The battery hatch of a bait boat is closed by a round lid that a hand twists on. This part hangs under the lid, locks it to the neck and carries the charge indicator. Datum: lid axis, and the underside of the neck's flange as z = 0.

- Flange: 2.4 mm thick, opening 88 mm. Three notches, 26 degrees wide, reach radius 48.6 at 92, 212 and 332 degrees.
- The lid locks after a turn of 32 degrees back from the notches, and must be drawn down 1.1 mm onto its sponge seal. Stops under the flange, 2.4 mm deep and from radius 45 outward, end the turn at 48, 168 and 288 degrees.
- Three lid posts for 2.2 mm screws end at z = 0, radius 37, at 60, 180 and 300 degrees.
- An indicator board, 36 x 54 mm, centred at (9.5, 0), has holes at (0, ±22.5). Its two-core lead ends in a 7.4 mm wide socket underneath.
- The battery's top is at z = -9.8; a foam pad presses on it.
- Splashes; wet hands.
- 20,000 a year.

Locking, centring and carrying the board can all be done by one ABS moulding, a 2.4 mm plate whose top lies at z = 0.

Three ears, 24 degrees wide, reach radius 48. They pass the notches with 0.6 mm to spare and then hold 4 mm under the flange. The leading edge of each is ramped by 1.4 mm, more than the 1.1 mm that the seal must be squeezed, so that the turn itself pulls the lid down. The inner side of the cut follows the plate's round edge, at radius 43.75 mm, and so stays 0.25 mm clear of the flange's edge. A straight inner side would leave a ledge of full height outside radius 44 from 3.6 mm behind the leading edge, and the flange's edge would run into this with the lid still 0.8 mm too high.

The plate is 87.5 mm across, and a rim 2.2 mm high rises from it into the opening to centre the lid. The board lies inside this rim, on the plate. Its screws go into two bosses that reach z = -5.4, still 4.4 mm above the battery. Two ribs, 7.6 mm apart, locate the lead's socket for bonding, and a 9 mm hole lets the lead through. The screw heads for the lid sit in shallow spots underneath. The middle stays flat for the foam pad.

The part in CadQuery (millimetres):

```python
"""Lid liner. The top of its plate is at z = 0, with a rim above it."""

import math
import cadquery as cq

WALL = 2.4
HATCH_D = 88
PILOT_22 = 1.75
CLEAR_22 = 2.5
EAR_R = 48
EAR_SPAN = 24
EAR_ANGLES = (60, 180, 300)
LINER_SCREW_R = 37
INDICATOR_PITCH = 45
INDICATOR_LEAD = (23, -20)
LID_SOCKET = (10, -21)  # under the liner
LINER_SPOT = 0.6


def tan(degrees):
    return math.tan(math.radians(degrees))


def sin(degrees):
    return math.sin(math.radians(degrees))


def cos(degrees):
    return math.cos(math.radians(degrees))


def taper(d, z0, z1, draft=1.0, at=(0, 0)):
    """A round boss or core pin, d across at z0, that narrows by its draft toward z1."""
    high = abs(z1 - z0)
    return cq.Solid.makeCone(d / 2, d / 2 - high * tan(draft), high, cq.Vector(*at, z0), cq.Vector(0, 0, z1 - z0))


def block(length, width, r, z0, z1, draft=1.0, at=(0, 0)):
    """A block with round corners, of that size at z0, that narrows by its draft toward z1."""
    less = abs(z1 - z0) * tan(draft)
    base = cq.Sketch().rect(length, width).vertices().fillet(r)
    end = cq.Sketch().rect(length - 2 * less, width - 2 * less).vertices().fillet(max(r - less, r / 3))
    return (
        cq.Workplane("XY", origin=(*at, z0))
        .placeSketch(base, end.moved(cq.Location(cq.Vector(0, 0, z1 - z0))))
        .loft(ruled=True)
    )


def sector(r0, r1, middle, span):
    """A flat piece of a ring about the origin."""
    start, end = middle - span / 2, middle + span / 2
    return (
        cq.Workplane("XY")
        .moveTo(r1 * cos(start), r1 * sin(start))
        .threePointArc((r1 * cos(middle), r1 * sin(middle)), (r1 * cos(end), r1 * sin(end)))
        .lineTo(r0 * cos(end), r0 * sin(end))
        .threePointArc((r0 * cos(middle), r0 * sin(middle)), (r0 * cos(start), r0 * sin(start)))
        .close()
    )


def liner_screws():
    return [(LINER_SCREW_R * cos(a), LINER_SCREW_R * sin(a)) for a in EAR_ANGLES]


r = HATCH_D / 2 - 0.25
liner = (
    cq.Workplane("XZ")
    .polyline([(0, 0), (r - 2, 0), (r - 1.9, 2.2), (r - 0.5, 2.2), (r - 0.08, 1.7), (r, -WALL), (0, -WALL)])
    .close()
    .revolve(360, (0, 0, 0), (0, 1, 0))
)
for a in EAR_ANGLES:
    liner = liner.union(sector(r - 1, EAR_R, a, EAR_SPAN).extrude(-WALL))

# A ramp on each ear's leading edge draws the lid down on its seal; its inner side follows the plate's round edge
plate_edge = (
    cq.Workplane(cq.Plane(origin=(0, 0, 1), xDir=(-1, 0, 0), normal=(0, 0, -1)))
    .circle(r)
    .extrude(WALL + 1)
)
ramp = (
    cq.Workplane("YZ", origin=(r - 2, 0, 0))
    .polyline([(-1, -1.6), (9, 0.05), (-1, 0.05)])
    .close()
    .extrude(8)
    .cut(plate_edge)
)
for a in EAR_ANGLES:
    liner = liner.cut(ramp.rotate((0, 0, 0), (0, 0, 1), a - EAR_SPAN / 2))

for y in (-INDICATOR_PITCH / 2, INDICATOR_PITCH / 2):
    liner = liner.union(taper(5, -WALL, -WALL - 3, 1, (0, y)))
for x in (-4.5, 4.5):  # the lead's socket is bonded between these
    liner = liner.union(block(1.4, 7, 0.3, -WALL, -WALL - 2.8, 1, (LID_SOCKET[0] + x, LID_SOCKET[1] - 3.5)))
for y in (-INDICATOR_PITCH / 2, INDICATOR_PITCH / 2):
    liner = liner.cut(taper(PILOT_22 + 0.05, 0, -WALL - 3, 0.5, (0, y)))

liner = (
    liner
    .cut(cq.Workplane("XY").pushPoints(liner_screws()).circle(CLEAR_22 / 2).extrude(-WALL))
    .cut(cq.Workplane("XY").center(*INDICATOR_LEAD).circle(4.5).extrude(-WALL))
    .cut(cq.Workplane("XY", origin=(0, 0, -WALL)).pushPoints(liner_screws()).circle(5 / 2).extrude(LINER_SPOT))
)

result = liner
```
